- Datum: the hinge axis at mid-width; x forward, y sideways, z up. The floor is at z -15.7.
- The door shuts the tail end of a small quadcopter's battery bay. It opens rearward and down by 90°, by hand, with the craft on its feet.
- Hinge: two 1.5 mm pins on the axis, from lugs with inner faces at y ±11, reaching in to ±8.1.
- Bay mouth: 29 mm wide, z 4.2 to 14.3. The bay floor ends at x 0.65. For the heels to swing in, it is notched from y ±7.8 outward, forward to x 2.7, where its underside is at z 3.9.
- Above the mouth runs a 1.0 mm plate, underside z 14.3, with a window 11.8 mm wide, x -12.75 to -9.15.
- Open stops: flat faces through the axis at 125° from +x toward +z, outward from y ±8.1.
- Two 1.8 mm battery leads, one above the other, pass beside the shut door.
- Load: in a crash the cell pushes back with 4 N at z 9.5.
- 50,000 a year.

The door needs a hinge, a spring catch and end stops. Moulded in ABS, all three come in one piece with the 1.2 mm plate.

The plate is 21.7 mm wide in a 29 mm mouth. The 3.6 mm left on each side lets the leads out.

A latch arm runs rearward from the top edge, and its barb rises 1.2 mm into the window. The cell's push loads it with 4 × 9.5 / 14.9 = 2.6 N. To release it, the finger tab bends the arm down 1.2 mm over 12 mm. At the 1.3 mm thick root the strain is about 1.5 × 1.3 × 1.2 / 12² = 1.6%, which ABS stands in occasional use.

The tab ends 15.1 mm behind the axis. Swung open it points down and clears the floor by 0.6 mm, so the arm cannot be much longer.

Two heels of 4.4 mm radius on the knuckles land on the flat stops at 90°. Shut, the plate meets the end of the bay floor.

CAD program (build123d, mm):

```python
"""Battery door. The origin is on the floor under the craft's middle; the brief's datum, the hinge axis, lies at x -30.5, z 15.7."""

import math
from functools import cache
from build123d import *

SHUT_OFF = 3  # the least lean of an edge along which the mould's halves shut on each other
CEILING = 30
HOLDER_FLOOR = 20.2
HINGE_X = -30.5
HINGE_Z = 15.7
PIN = (1.5, 6)
DOOR_T = 1.2
DOOR_HALF = 10.85
DOOR_NECK = 7.8
DOOR_TOP = 29.7
DOOR_RIB = 3.4
KNUCKLE_R = 2.1
HEEL = 4.4
HEEL_ANGLE = 35
KNUCKLE_Y = DOOR_NECK - DOOR_RIB
LATCH_T = 1.2
LATCH_BITE = 1.2
LATCH_REACH, LATCH_TIP, LATCH_TAB, LATCH_LIP = 12, 13, 6, 1.5
LATCH_HALF, LATCH_ROOT_HALF = KNUCKLE_Y, 9.2
LATCH_RAMP, LATCH_CREST = 2.4, 0.6  # from the barb's face to the foot and the top of its lead-in


def slope(degrees):
    return math.tan(math.radians(degrees))


def rounded(corners):
    """A face through corners (x, y) or (x, y, radius)."""
    with BuildSketch() as face:
        Polygon(*[c[:2] for c in corners], align=None)
        for x, y, *radius in corners:
            if radius:
                fillet(face.vertices().sort_by_distance((x, y, 0))[0], radius[0])
    return face.sketch


def hinge_bore(d, side, start):
    return Solid.make_cylinder(d / 2, 40, Plane((HINGE_X, side * start, HINGE_Z), z_dir=(0, side, 0)))


def round_hinge(radius, angle):
    """The point (x, z) at an angle from +X toward +Z about the hinge."""
    return HINGE_X + radius * math.cos(math.radians(angle)), HINGE_Z + radius * math.sin(math.radians(angle))


def under_latch():
    """Corners (x, z) from the foot of the latch's finger tab, along the arm and down the door's back."""
    back, underside = HINGE_X - DOOR_T / 2, DOOR_TOP - LATCH_T
    return [(back - LATCH_TIP + 1.3, DOOR_TOP - LATCH_TAB), (back - LATCH_TIP + 1.5, underside + 0.15), (back - 0.15, underside - 0.1), (back, HOLDER_FLOOR + 2)]


def latch_plan():
    """The latch narrows from its root to its tab."""
    back = HINGE_X - DOOR_T / 2
    neck, end = back - LATCH_REACH + LATCH_RAMP, back - LATCH_TIP - LATCH_LIP
    side = [(HINGE_X, LATCH_ROOT_HALF), (back - 0.2, LATCH_ROOT_HALF - 0.1), (neck, LATCH_HALF), (end, LATCH_HALF - (neck - end) * slope(SHUT_OFF), 0.6)]
    return rounded(side + [(x, -y, *r) for x, y, *r in reversed(side)])


def door_latch():
    """A tapered spring arm with a barb, and a finger tab whose lip pulls it down."""
    back = HINGE_X - DOOR_T / 2
    barb, tip, foot = back - LATCH_REACH, back - LATCH_TIP, DOOR_TOP - LATCH_TAB
    with BuildPart() as latch:
        with BuildSketch(Plane.XZ):
            Polygon((HINGE_X, HOLDER_FLOOR + 2), (HINGE_X, DOOR_TOP), (barb + LATCH_RAMP, DOOR_TOP + 0.1), (barb + LATCH_CREST, CEILING + LATCH_BITE), (barb, CEILING + LATCH_BITE),
                    (barb, DOOR_TOP + 0.05), (tip, DOOR_TOP), (tip, foot + LATCH_T + 0.1), (tip - LATCH_LIP, foot + LATCH_T), (tip - LATCH_LIP, foot + 0.05),
                    *under_latch(), align=None)
        extrude(amount=DOOR_HALF, both=True)
        with BuildSketch(Plane.XY.offset(HINGE_Z)):
            add(latch_plan())
        extrude(amount=20, mode=Mode.INTERSECT)
    return latch.part


@cache
def make_battery_door():
    """A ribbed plate on two knuckles, with two heels that stop it open."""
    shoulder, rib_y, heel_y = HINGE_Z + HEEL + 1.4, DOOR_NECK - DOOR_RIB / 2, (DOOR_NECK + 0.3 + DOOR_HALF) / 2
    with BuildPart() as door:
        with BuildSketch(Plane.YZ.offset(HINGE_X)):
            side = [(KNUCKLE_Y, HINGE_Z + 2.8, 1), (KNUCKLE_Y, HINGE_Z), (DOOR_NECK, HINGE_Z), (DOOR_NECK, shoulder), (DOOR_HALF, shoulder, 1), (DOOR_HALF, DOOR_TOP, 1.5)]
            add(rounded(side + [(-y, z, *r) for y, z, *r in reversed(side)]))
        extrude(amount=DOOR_T / 2, both=True)
        for side in (-1, 1):
            with Locations((HINGE_X, side * (DOOR_HALF + KNUCKLE_Y) / 2, HINGE_Z)):
                Cylinder(KNUCKLE_R, DOOR_HALF - KNUCKLE_Y, rotation=(90, 0, 0))
            with BuildSketch(Plane.XZ.offset(side * heel_y)):
                Polygon(*[round_hinge(r, HEEL_ANGLE - turn) for r, turn in ((0, 0), (KNUCKLE_R - 0.02, 95), (HEEL - 0.7, 38), (HEEL, 16), (HEEL, 0))], align=None)
            extrude(amount=DOOR_HALF - heel_y - 0.05, both=True)
            with BuildSketch(Plane.XZ.offset(side * rib_y)):
                Polygon((HINGE_X, HINGE_Z), (HINGE_X, DOOR_TOP - LATCH_T / 2), (HINGE_X - DOOR_T + 0.2, DOOR_TOP - LATCH_T / 2), (HINGE_X - KNUCKLE_R + 0.05, shoulder + 3),
                        (HINGE_X - KNUCKLE_R + 0.05, HINGE_Z), align=None)
            extrude(amount=DOOR_RIB / 2, both=True)
        add(door_latch())
        add([hinge_bore(PIN[0] + 0.2, side, KNUCKLE_Y - 0.1) for side in (-1, 1)], mode=Mode.SUBTRACT)
    return door.part


result = make_battery_door()
```
